- Closes the battery bay under a toy car. Only a screwdriver may open it, and the screw must not get lost.
- Datum: the flat land round the bay, z into the car, x to the nose. The land reaches x = 48 and y = ±21.7.
- Bay: x = -37 to 39.4, 39 wide. A slot 12.4 wide leads through its rear wall to x = -41; behind that the shell's floor is 1.8 thick.
- Screw: 2.6 mm, into the shell at (43, 0), with a 5 mm retaining washer sunk in the land.
- Pack: 62 x 34 x 15 mm, 68 g, centred on x = 7.6, its face 2.2 above the land. A 3 mm foam pad goes between.
- Floor clearance: nothing more than 5 mm below the land, the screw's head included.
- Dropped from 1 m; 100,000 a year.

One screw at the nose end is enough if the other end hooks in. A tongue 12 mm wide goes through the slot and reaches 3.5 mm past its riser, over the shell's floor with 0.1 mm of play. The mould's parting steps up under it, so this ABS part needs no slide.

The door then spans some 84 mm between tongue and screw while the foam and a falling pack push on it. A plain 1.8 mm plate has a second moment of about 20 mm⁴. Two skirts, 5.5 mm high and 1.3 thick at the foot, 1.1 at the tip, raise it to about 198, and they also locate the door in the bay. Six short ribs on the skirts centre the pack with 0.6 mm on each side.

The 2.8 mm hole lets the screw turn freely while the washer keeps it. Three ridges, 0.6 mm proud, give a thumb some grip. The screw's head stands lowest, just under 4 mm below the land.

The model, in CadQuery:

```python
"""Battery door. Z points into the car from the door's inner face; two skirts reach into the bay and stiffen it, and ribs on them centre the pack."""

import cadquery as cq

DRAFT = 1
SCREW_D = 2.6
GRIP = 1.8  # plastic under a head
RIB = 1.3
BAY_X = (-37, 39.4)
BAY_W = 39
PLINTH_X = (-49.5, 48)
DOOR_SCREW_X, DOOR_SLOT_X, DOOR_TONGUE_W, DOOR_TONGUE_L = 43, -41, 12, 3.5
DOOR_SKIRT_X, DOOR_SKIRT_H, DOOR_RIB_PITCH = (-34, 35), 5.5, 20
PACK, PACK_PLAY = (62, 34, 15), 1.6
PACK_X = BAY_X[1] - (PACK[0] + PACK_PLAY) / 2

riser, half = DOOR_SLOT_X + 0.2, DOOR_TONGUE_W / 2
end = PLINTH_X[1] - 0.6

outline = cq.Sketch().rect(end - riser, BAY_W + 3.2).vertices().fillet(3.5)
plate = (
    cq.Workplane("XY", origin=((riser + end) / 2, 0, 0))
    .placeSketch(outline)
    .extrude(-GRIP, taper=3)
    .faces(">Z")
    .workplane(origin=(DOOR_SCREW_X, 0, 0))
    .hole(SCREW_D + 0.2)
)

skirts = (
    cq.Workplane("XY", origin=(sum(DOOR_SKIRT_X) / 2, 0, 0))
    .rarray(1, BAY_W - RIB - 0.2, 1, 2)
    .rect(DOOR_SKIRT_X[1] - DOOR_SKIRT_X[0], RIB)
    .extrude(DOOR_SKIRT_H, taper=DRAFT)
)

ribs = (
    cq.Workplane("XY", origin=(PACK_X, 0, 0))
    .rarray(DOOR_RIB_PITCH, PACK[1] + PACK_PLAY + RIB - 0.4, 3, 2)
    .rect(RIB, RIB)
    .extrude(DOOR_SKIRT_H - 0.3, taper=DRAFT)
)

tongue = (
    cq.Workplane("XZ")
    .polyline(
        [
            (riser, -0.5),
            (riser + 1.6, -0.5),
            (riser + 1.6, GRIP + 1.5),
            (riser - DOOR_TONGUE_L, GRIP + 1.5),
            (riser - DOOR_TONGUE_L, GRIP + 0.1),
            (riser, GRIP + 0.1),
        ]
    )
    .close()
    .extrude(half, both=True)
)

ridges = (
    cq.Workplane("XY", origin=(0, 0, -1))
    .pushPoints([(DOOR_SCREW_X - 10 - 3 * k, 0) for k in range(3)])
    .rect(1.2, 14)
    .extrude(-(GRIP + 0.6 - 1), taper=10)
)

result = plate.union(skirts).union(ribs).union(tongue).union(ridges)
```
